The deck plate of a pallet robot needs a prop across its middle, above the battery. The prop spans between two side walls whose inner faces are 528 mm apart. It rests on a steel cleat at each wall, 6 mm thick and tapped M5, with the threads 502 mm apart. The cleats' tops are 30 mm below the deck plate and 10 mm above the battery. A badly stacked pallet can press on its middle with 7 kN. It must come out upward, with the deck plate off, whenever the battery is changed. 150 a year.

With 7 kN in the middle of a 502 mm span the bending moment is 880 N m, and only 30 mm of height is free. A box section of 40 x 30 x 4 mm has a section modulus of about 3560 mm³ with its rounded corners, which gives 247 MPa. That is too much for S235, so the tube is S355.

It is sawn to 520 mm, 4 mm short of each wall, so it drops in and lifts out freely. Each end has a 6 mm hole in the lower wall for the M5 screw and a 12 mm hole above it for the screw's head and the driver. The head then clamps the lower wall alone, the tube is not crushed, and nothing stands up under the deck plate. The holes lie over the cleats, where the bending is least.

The part in build123d (millimetres):

```python
"""Cross tube. It props the middle of the deck, and is unscrewed to let the battery out."""

from build123d import *

UP, DOWN = (0, 0, 1), (0, 0, -1)
SIDES = (-1, 1)
WEB_Y = 264
CROSS_W, CROSS_H, CROSS_WALL, CROSS_HOLES = 40, 30, 4, (6, 12)  # holes for a screw, and for its head and the driver
CLEAT_W = 26
DROP_IN = 4
CLEAT_Y = WEB_Y - CLEAT_W / 2


def holes(points, diameter):
    with BuildSketch() as circles:
        with Locations(*points):
            Circle(diameter / 2)
    return circles.sketch


def box_section(width, high, wall):
    with BuildSketch() as section:
        RectangleRounded(width, high, 2 * wall)
        RectangleRounded(width - 2 * wall, high - 2 * wall, wall, mode=Mode.SUBTRACT)
    return section.sketch


SIDE_PLANE = Plane.XZ  # sketches on it are (x, z)
CROSS_SCREWS = [(0, side * CLEAT_Y) for side in SIDES]

with BuildPart() as part:
    with BuildSketch(SIDE_PLANE):
        add(box_section(CROSS_W, CROSS_H, CROSS_WALL))
    extrude(amount=WEB_Y - DROP_IN, both=True)
    for diameter, way in zip(CROSS_HOLES, (DOWN, UP)):
        extrude(holes(CROSS_SCREWS, diameter), amount=CROSS_H, dir=way, mode=Mode.SUBTRACT)

result = part.part
```
